This plate holds a motor and an idler gear's stud in a robot's wrist. Datum: the wrist's swing axis, seen from the gear side; x along the row of gears, angles from x.
- Motor axis at x −270. The motor comes from behind: pilot Ø110, four M8 screws on Ø145 at 45°.
- Idler axis at x −178. The stud's foot is Ø36, pulled down by a central M10 screw with 40 kN. Gear forces push it sideways with up to 3.5 kN, 21 mm above its seat.
- The housing's face behind has M6 threads at R91 round the motor, at 25°, 75°, 128°, 232°, 285° and 335°, and 6 mm dowels at R90, at 101° and 259°.
- Room: R101 round the motor; a reducer of R150 round the datum.
- The gear centres must hold after removal and refitting.
- Oil on the gear side. 800 a year.

The gears mesh well only if motor and stud keep their 92 mm spacing, so both sit in one plate, and their two seats are milled in one set-up. The two dowels then fix the distance to the swing axis each time the plate goes back.

The plate is C45, 15 mm thick, laser cut. The stud's seat is 3 mm deep, which leaves 12 mm of thread for the M10 screw. With 40 kN on a 36 mm foot, the stud would begin to lift at 40 × 36 / 8 = 180 N m; the gears give 3.5 × 21 = 74, even at the motor's full peak torque.

The outline is a belt round two circles: R98 at the motor, which takes in the housing's screws with 3 mm of room outside, and R24 at the stud, which stays 4 mm clear of the reducer. The motor's screws pass through from the gear side, so motor and plate are assembled on the bench and go in together. The plate alone doesn't hold the oil back: it would creep along these four screws and under the plate. So the screws get thread sealant, and the plate's back gets flange sealant, both on the housing's face and round the four screw holes under the motor's flange; the motor's own O-ring seals round its pilot, but these holes lie outside it. Whoever opens a joint cleans it and seals it anew.

The part in OpenSCAD (millimetres):

```openscad
// Motor plate.

$fn = 240;

LEAD_IN = 1;  // a fitted bore's chamfer
eps = 0.01;

// Motor
MOTOR_5_PILOT = 110;
MOTOR_5_CIRCLE = 145;

// Gears
MODULE = 2;
PINION_5 = 24;  // teeth
IDLER_5 = 68;
WHEEL_5 = 110;

function centres(a, b) = MODULE * (a + b) / 2;

IDLER_AT = [-centres(IDLER_5, WHEEL_5), 0];
MOTOR_5_AT = [IDLER_AT[0] - centres(PINION_5, IDLER_5), 0];

MOTOR_PLATE_THICK = 15;
MOTOR_PLATE_R = 98;  // round the motor
IDLER_END_R = 24;    // round the idler's stud

function polar(radius, angle, about = [0, 0]) =
    about + radius * [cos(angle), sin(angle)];

MOTOR_SCREWS = [for (a = [45 : 90 : 315]) polar(MOTOR_5_CIRCLE / 2, a, MOTOR_5_AT)];
MOTOR_PLATE_SCREWS = [for (a = [25, 75, 128, 232, 285, 335]) polar(91, a, MOTOR_5_AT)];
MOTOR_PLATE_DOWELS = [for (a = [101, 259]) polar(90, a, MOTOR_5_AT)];  // they fix the idler's distance from the wrist's swing axis

M6_CLEAR = 6.6;
M8_CLEAR = 9;
DOWEL = 6.03;

STUD_FOOT = 36;
STUD_SCREW = 10;
STUD_SEAT = MOTOR_PLATE_THICK - 3;

module blank() {
    linear_extrude(MOTOR_PLATE_THICK)
        hull() {
            translate(MOTOR_5_AT) circle(MOTOR_PLATE_R);
            translate(IDLER_AT) circle(IDLER_END_R);
        }
}

// A fitted bore from the floor up through the plate's top, with its lead-in chamfer
module fitted_bore(d, floor, at) {
    translate([at[0], at[1], floor])
        cylinder(d = d, h = MOTOR_PLATE_THICK - floor);
    translate([at[0], at[1], MOTOR_PLATE_THICK - LEAD_IN])
        cylinder(r1 = d / 2, r2 = d / 2 + LEAD_IN + eps, h = LEAD_IN + eps);
}

module through_holes(places, d) {
    for (at = places)
        translate([at[0], at[1], -1])
            cylinder(d = d, h = MOTOR_PLATE_THICK + 2);
}

// The motor's screw holes run through from the oil: the screws get thread sealant, and the plate's back flange sealant, under the motor's flange too.
difference() {
    blank();
    fitted_bore(MOTOR_5_PILOT, -1, MOTOR_5_AT);  // motor pilot
    fitted_bore(STUD_FOOT, STUD_SEAT, IDLER_AT);  // stud seat
    through_holes([IDLER_AT], STUD_SCREW);
    through_holes(MOTOR_SCREWS, M8_CLEAR);
    through_holes(MOTOR_PLATE_SCREWS, M6_CLEAR);
    through_holes(MOTOR_PLATE_DOWELS, DOWEL);
}
```
